On the front of a stove body, this part holds the hook of the door's latch. Heights are from the latch's pivot, on the hook's centre line. The hook is 10 mm thick. Latched, its neck lies from 1 to 17 mm below the datum and its tooth stands up to 13 mm above, behind this part; lifted 35 degrees, the whole hook drops to between 2 and 26 mm below, and the door swings free. The tooth pulls forward with up to 600 N, about 4 mm above the datum, and rubs at every closing. The body has M5 threads 42 mm below and 23 mm above, with 1 mm washers on them to set the door's seal. The yearly number is 2,000.

The hook needs a hole to pass through and an edge to pull on, so a flat plate with a window is enough. It is laser cut from 5 mm S355 steel, tumbled and blackened, since paint would rub off where the tooth slides.

The plate is 22 x 81 mm with 5.5 mm holes for the two screws. The window is 12 mm wide, 1 mm clear of the hook each side, and runs from the datum to 32 mm below, so the dropped hook passes with room above and below.

The washers hold the plate off the body, and it works as a beam over 65 mm. With 600 N on it, the lower screw takes 175 N. At the window's top edge only two strips of 5 x 5 mm remain, and the stress is 175 × 42 / (10 × 5² / 6) = 177 MPa, half the yield of S355.

The model, in CadQuery:

```python
"""Keeper."""

import cadquery as cq

CLEAR = {4: 4.5, 5: 5.5, 6: 6.6, 8: 9}
PIVOT_Z = 450
KEEPER_W, KEEPER_T, KEEPER_WINDOW, KEEPER_Z, KEEPER_END = 22, 5, (12, 32), (408, 473), 8


def oblong(x0, x1, y0, y1, r):
    return (
        cq.Workplane("XY")
        .center((x0 + x1) / 2, (y0 + y1) / 2)
        .rect(x1 - x0, y1 - y0)
        .extrude(KEEPER_T)
        .edges("|Z")
        .fillet(r)
    )


keeper = (
    oblong(-KEEPER_W / 2, KEEPER_W / 2, KEEPER_Z[0] - KEEPER_END - PIVOT_Z, KEEPER_Z[1] + KEEPER_END - PIVOT_Z, 3)
    .cut(oblong(-KEEPER_WINDOW[0] / 2, KEEPER_WINDOW[0] / 2, -KEEPER_WINDOW[1], 0, 1))
    .cut(
        cq.Workplane("XY")
        .pushPoints([(0, z - PIVOT_Z) for z in KEEPER_Z])
        .circle(CLEAR[5] / 2)
        .extrude(KEEPER_T)
    )
)

result = keeper
```
